Eight of these pillars hold a drone's two decks 25 mm apart, so 8,000 a year. An M3 screw enters each end through the deck and reaches 5 or 6 mm into the pillar.

Room is tight at the nose. From the pillar's axis, the deck's edge is 3 mm away on one side and an upright camera plate is 3 mm away on the other.

The camera plates stand between the same decks. They are 25.10 ± 0.05 mm high, and tightening the screws must always pinch them. At the tail, a sprung antenna mount is pushed down over two pillars and grips them by friction, so it needs a smooth round surface. The battery presses on the upper deck with up to 45 N in all. A fitter holds the pillar by hand while driving the first screw. Outdoor use.

The pinch sets the accuracy. The shortest camera plate is 25.05 mm, so I hold the post to 25 ± 0.03 mm, and at least 0.02 mm of pinch remains.

A diameter of 5 mm leaves 1 mm of wall round an M3 thread and stays 0.5 mm inside the room on each side. The post is turned from 7075-T6 aluminium bar and weighs about 1 g; the strong alloy suits a thread in so thin a wall. Black anodising protects it outdoors.

Each end is drilled 10 mm deep and threaded for 7.5 mm, which takes the 6 mm of screw with room for the tap's lead. The two holes leave 5 mm of solid metal between them. The mouths are opened to 3.2 mm to start the screw, and the rims have a 0.2 mm chamfer. The outside stays plain, for the antenna mount to slide on.

The model, in CadQuery:

```python
"""Post."""

import cadquery as cq

POST_L = 25
M3 = 3
M3_PITCH = 0.5
POST_D = 5
POST_THREAD_L, POST_DRILL_L, POST_MOUTH_D, POST_CHAMFER = 7.5, 10, 3.2, 0.2

post = (
    cq.Workplane("XY")
    .circle(POST_D / 2)
    .extrude(POST_L)
    .edges("%CIRCLE")
    .chamfer(POST_CHAMFER)
)
for end in (">Z", "<Z"):
    post = (
        post.faces(end)
        .workplane(origin=(0, 0, 0))
        .cskHole(M3, POST_MOUTH_D, 90, POST_THREAD_L)
        .faces(end)
        .workplane(origin=(0, 0, 0))
        .hole(M3 - M3_PITCH, POST_DRILL_L)
    )

result = post
```
